- Needed: 80 a year, two on each battery-driven coil cart.
- The lug holds the end of a gearbox's torque arm to the welded frame.
- Datum: the lower back corner (heel) of a folded channel that crosses the frame. X runs toward the drive axle, Z up.
- The channel's back is at x = 0 and its underside at z = 0; the heel's outside radius is 18. The deck's underside is at z = 168. Channel and deck can both be welded to.
- The arm's M20 × 60 bolt lies across the travel at x = -2.8, z = -62.4. It passes through a bush 40 long, whose inner sleeve, 32 in diameter, is clamped against the lug's side.
- Force at the bush's middle: 10.3 kN, reversing, 25° from vertical.

The bolt sits almost under the channel's back, so the lug wraps round the heel. A 45 wide leg runs up the channel's back to the deck, and a foot reaches 48 back under the channel. The inner corner has the heel's own radius of 18, so the plate lies close for welding on both faces.

The force acts 20 from the lug's side, 30 from its middle plane, and bends it sideways: 9.3 kN × 30 = 280 Nm. Across the bolt hole 73 mm of width remains, which gives about 58 MPa in 20 mm plate. S355 leaves ample margin for a load that reverses.

The same 20 mm gives the M20 bolt a full diameter of thread, so no nut is needed. The thread is cut after welding, and 35 mm of metal stays between the hole's centre and the lower edge. The outline is laser cut, with the lower corners rounded to 17.5.

The model, in FreeCAD:

```python
"""Torque lug. It is welded to the deck and round the heel of a cross member, which is the origin. Here Y points up, and the plate's thickness runs along Z."""

import math
import FreeCAD as App
import Part
from FreeCAD import Vector

DECK_Z = 540
PLATE = 12
LEDGE_Z = 372
UNDER_Z = DECK_Z - PLATE
BEAM_Z = LEDGE_Z - PLATE
CROSS_T = 8
CROSS_RADIUS = 10
CROSS_H = UNDER_Z - BEAM_Z
CROSS_MEMBERS = [(-110, -1), (150, -1), (410, -1), (560, 1), (780, -1)]  # back of the web, and the way the flanges point
AXLE_Y = 670
WHEEL_D = 350
AXLE_Z = WHEEL_D / 2
ARM_L = 290
ARM_ANGLE = 25
LUG_T, LUG_W, LUG_EDGE = 20, 45, 35
ARM_EYE = (ARM_L * math.cos(math.radians(ARM_ANGLE)), ARM_L * math.sin(math.radians(ARM_ANGLE)))
LUG_Y = CROSS_MEMBERS[2][0]
LUG_EYE = (AXLE_Y - ARM_EYE[0] - LUG_Y, AXLE_Z + ARM_EYE[1] - BEAM_Z)

foot, toe = LUG_EYE[1] - LUG_EDGE, LUG_EYE[0] - LUG_W
points = [(toe, foot), (LUG_W, foot), (LUG_W, CROSS_H), (0, CROSS_H), (0, 0), (toe, 0)]
outline = Part.makePolygon([Vector(x, y, 0) for x, y in points + points[:1]])
lug = Part.Face(outline).extrude(Vector(0, 0, LUG_T))

foot_edges = [e for e in lug.Edges
              if abs(e.CenterOfMass.z - LUG_T / 2) < 0.01 and abs(e.CenterOfMass.y - foot) < 0.01]
lug = lug.makeFillet(LUG_EDGE / 2, foot_edges)
heel_edges = [e for e in lug.Edges if e.CenterOfMass.distanceToPoint(Vector(0, 0, LUG_T / 2)) < 0.01]
lug = lug.makeFillet(CROSS_RADIUS + CROSS_T, heel_edges)

lug = lug.cut(Part.makeCylinder(20 / 2, LUG_T + 2, Vector(LUG_EYE[0], LUG_EYE[1], -1)))

result = lug
Part.show(result)
```
